On a transom-hung electric motor, a ring clamped to the upright tube sets how deep the propeller hangs.

Heights are from the bearing flange on which the ring rests and turns.
- Tube: polished steel, 26 mm. The ring must slide on it when loose.
- Flange below: 36 mm across.
- Clamping: a hand knob on an M6 bolt, 30 mm long, whose tip bears on the tube. It needs a steel nut, 10 mm across flats and 5.2 mm thick, held against turning. Bolt force up to 1,000 N.
- Weight to hold: up to 120 N.
- A larger knob rises to the flange's level about 64 mm out; the ring, with its own knob, must turn past it.
- Outdoors, wet.

We need 4,000 a year.

Holding 120 N is easy: 1,000 N on the bolt presses the tube on two sides, and at a friction of 0.15 that holds 300 N. The hard part is the nut's pull on the plastic.

I mould the collar in glass-filled nylon, 48 mm across its flats and 41 mm high, with a nose 36 mm out from the tube's axis. The nut drops into a 10.7 mm pocket from below and pulls on a seat 4.5 mm thick. Two 2.4 mm ribs tie that seat to an inner sleeve round the tube, so the force runs in a short loop and does not bend the outer skin. I estimate 33 MPa in the seat.

The outer walls are 3 mm, cored from below, because a solid block would sink. The gate lies under the nut's seat, so the flows meet at the back, away from it. The bore is drilled to 26.4 mm, and the bolt's hole to 6.5 mm at 20 mm height.

CAD program (OpenSCAD, mm):

```openscad
// Depth collar.

$fn = 96;

TUBE_D = 26;
TUBE_PLAY = 0.4;
COLLAR_AF = 48;
COLLAR_H = 41;
COLLAR_NOSE = 36;
COLLAR_WALL = 3;
COLLAR_SCREW = 20;
// the wall behind the M6 nut, its pocket and the ribs beside it
COLLAR_SEAT = 4.5;
COLLAR_POCKET = 10.7;
COLLAR_RIB = 2.4;
DRAFT = 0.6;

eps = 0.01;

// how far a drafted wall leans in over a height
function lean(h) = h * tan(DRAFT);

// a convex outline, extruded with draft
module drafted(h) {
    hull() {
        linear_extrude(eps) children();
        translate([0, 0, h - eps])
            linear_extrude(eps) offset(delta = -lean(h)) children();
    }
}

// an outline in x and z, extruded to both sides
module side_extrude() {
    rotate([90, 0, 0]) linear_extrude(60, center = true) children();
}

// Seven flats and a nose toward the knob, inset by a wall.
module collar_body(inset) {
    a = COLLAR_AF / 2 - inset;
    b = 11 - 0.4 * inset;
    nose = COLLAR_NOSE - inset;
    shoulder = nose - 9 + 0.6 * inset;
    half_nose = 8.35 - inset;
    // the slanted flanks run on until they meet inside the nose
    tip = shoulder + half_nose * (shoulder - b) / (a - half_nose);

    intersection() {
        translate([0, 0, -1]) union() {
            drafted(COLLAR_H + 2)
                offset(r = 1.5) offset(delta = -1.5)
                    polygon([[-a, -b], [-b, -a], [b, -a], [tip, 0], [b, a], [-b, a], [-a, b]]);
            drafted(COLLAR_H + 2)
                translate([0, -half_nose]) square([nose, 2 * half_nose]);
        }
        side_extrude()
            polygon([
                [-30, -2],
                [40, -2],
                [40, COLLAR_H - 13 - inset],
                [16 - inset / 4, COLLAR_H - inset],
                [-30, COLLAR_H - inset]
            ]);
    }
}

COLLAR_FOOT = [[-60, 0], [16, 0], [COLLAR_NOSE, 10], [80, 10], [80, -40], [-60, -40]];

module keyhole(h) {
    r = TUBE_D / 2 + 3.2;
    fillet = COLLAR_WALL / 2;
    half = COLLAR_POCKET / 2 + COLLAR_RIB;
    // centre of the fillet between sleeve and rib
    fy = half + fillet;
    fx = sqrt(pow(r + fillet, 2) - pow(fy, 2));

    cylinder(h = h, r1 = r, r2 = r - lean(h));
    drafted(h)
        translate([0, -half]) square([2 * COLLAR_NOSE, 2 * half]);
    difference() {
        linear_extrude(h) polygon([[0, 0], [fx, -fy], [fx, fy]]);
        for (y = [-fy, fy])
            translate([fx, y, -eps])
                cylinder(h = h + 2 * eps, r1 = fillet - lean(eps), r2 = fillet + lean(h + eps));
    }
}

module pocket(h) {
    r = TUBE_D / 2 + 2.8;
    fillet = COLLAR_WALL / 2;
    half = COLLAR_POCKET / 2;
    // centre of the rounded corner beside the sleeve
    fy = half - fillet;
    fx = sqrt(pow(r + fillet, 2) - pow(fy, 2));

    difference() {
        hull() {
            for (y = [-fy, fy])
                translate([fx, y, 0])
                    cylinder(h = h, r1 = fillet, r2 = fillet - lean(h));
            drafted(h)
                translate([fx, -half]) square([COLLAR_NOSE - COLLAR_SEAT - fx, 2 * half]);
        }
        translate([0, 0, -eps])
            cylinder(h = h + 2 * eps, r1 = r - lean(eps), r2 = r + lean(h + eps));
    }
}

// the sleeve round the tube, and two ribs that tie the nut's seat to it
module cage() {
    intersection() {
        difference() {
            translate([0, 0, COLLAR_H - 1]) mirror([0, 0, 1])
                keyhole(COLLAR_H - 1 + eps);
            translate([0, 0, -1]) pocket(COLLAR_H + 1);
        }
        collar_body(COLLAR_WALL / 2);
    }
}

module foot() {
    side_extrude() polygon(COLLAR_FOOT);
}

module tube() {
    translate([0, 0, -eps])
        cylinder(h = COLLAR_H + 2 * eps, d = TUBE_D + TUBE_PLAY);
}

module screw() {
    translate([0, 0, COLLAR_SCREW]) rotate([0, 90, 0])
        cylinder(h = COLLAR_NOSE, d = 6.5);
}

module collar() {
    difference() {
        union() {
            difference() {
                collar_body(0);
                collar_body(COLLAR_WALL);
            }
            cage();
        }
        foot();
        tube();
        screw();
    }
}

collar();
```
